This pipe brings hot refrigerant gas from a tee to the first tube of a chiller's condenser coil.

Datum: the tee's centre. x to the right, y forward; both ends lie at the same height.

- Tee: its branch faces forward and takes a 7 mm tube, from its mouth at y 14 to its stop at y 6.
- Coil tube: its axis runs along x at y 193.35, and it opens to the right at x −2. Bore 7.14 mm; the pipe goes 8 mm in.
- In the way: sheet flanges of coil and fan shroud, reaching out to x 9 at y 136 to 139; a frame rail with its inner face at x 17, which ends at y 69.5; the side panel at x 27.5; a deck skirt 10.7 mm above the axis.
- The pipe must touch none of these, as it would chafe.
- Design pressure 30 bar, R407C with ester oil.
- Both ends are torch-brazed.
- Yearly need: 3,000.

A straight run forward from the tee would hit the flanges of coil and shroud, which reach 9 mm further out than the tee's axis. Going out at once would hit the frame rail. So the pipe starts straight, moves out by 16 mm between y 47.5 and 97.5, and then runs forward. Its outside passes the flanges with 3.5 mm to spare and stays 8 mm from the side panel.

A 90° bend then turns it back into the coil. The last straight piece is 14 mm long, of which 8 mm go into the coil's tube.

I use copper tube of 7 × 0.6 mm. It fits inside the 7.14 mm coil tube with 0.07 mm all round for the braze, so that end needs no separate fitting. At 30 bar the wall carries 3 × 7 / (2 × 0.6) = 17.5 MPa.

All three bends have a 12 mm radius and lie in one plane. The pipe can therefore be bent on one tool without turning it through odd angles, and checked flat on a table. It takes about 211 mm of tube.

CAD program (FreeCAD, mm):

```python
"""Condenser inlet.

The origin is the cabinet's: x from its middle, y from its rear face, z from the floor.
The tee's centre, the brief's datum, lies at (160, 222.5, 393.25).
"""

import math

import FreeCAD as App
import Part
from FreeCAD import Vector

X = Vector(1, 0, 0)
Y = Vector(0, 1, 0)
FRAME_T = 1.2
DECK_REAR = 235
COIL_Y = 437.5
COIL_Z = 262
COIL_H = 300
TUBE_PITCH = 25
TUBES = 12
TUBE_END = 158
BEND_D = 7
BEND_WALL = 0.6
ROW_PITCH = TUBE_PITCH * math.cos(math.radians(30))
COIL_PIPE = (BEND_D, BEND_WALL, 12)  # diameter, wall, bend radius
SOCKET = 8
TEE_STOP = 6
HEADER_X = 176
P_CLIP_T = 0.5
P_CLIP_TAIL = 5
LINER_T = 1.2
HOT_CLIP_D = 8
STANDOFF = 8


def tube_at(row, k, x=0):
    """Condenser tube k, from below, of row 0 (rear) to 2; the middle row is staggered."""
    return Vector(x, COIL_Y + (row - 1) * ROW_PITCH, COIL_Z - COIL_H / 2 + TUBE_PITCH * (k + 0.25 + 0.5 * (row == 1)))


def clip_hole(d):
    """Where the screw of a P-clip round d meets the face that it lies on."""
    r = d / 2 + LINER_T + P_CLIP_T
    return Vector(r + P_CLIP_TAIL, -r, 0)


HOT_TEE = Vector(160, DECK_REAR + FRAME_T - STANDOFF + clip_hole(HOT_CLIP_D).y, tube_at(0, TUBES - 1).z)


def pipe(size, *points):
    """A bent tube through its corners."""
    d, wall, radius = size
    edges = []
    start = points[0]
    for before, corner, after in zip(points, points[1:], points[2:]):
        u = (before - corner).normalize()
        v = (after - corner).normalize()
        half = u.getAngle(v) / 2
        setback = radius / math.tan(half)
        bend_start = corner + u * setback
        bend_mid = corner + (u + v).normalize() * (radius / math.sin(half) - radius)
        bend_end = corner + v * setback
        edges.append(Part.makeLine(start, bend_start))
        edges.append(Part.Arc(bend_start, bend_mid, bend_end).toShape())
        start = bend_end
    edges.append(Part.makeLine(start, points[-1]))
    path = Part.Wire(edges)

    axis = points[1] - points[0]
    outer, inner = (
        path.makePipeShell([Part.Wire([Part.makeCircle(r, points[0], axis)])], True, False)
        for r in (d / 2, d / 2 - wall)
    )
    return outer.cut(inner)


GAS_IN = tube_at(0, TUBES - 1)

# size, then the corners in the way of the flow
result = pipe(
    COIL_PIPE,
    HOT_TEE + Y * TEE_STOP,
    Vector(HOT_TEE.x, 270, GAS_IN.z),
    Vector(HEADER_X, 320, GAS_IN.z),
    GAS_IN + X * HEADER_X,
    GAS_IN + X * (TUBE_END - SOCKET),
)
Part.show(result)
```
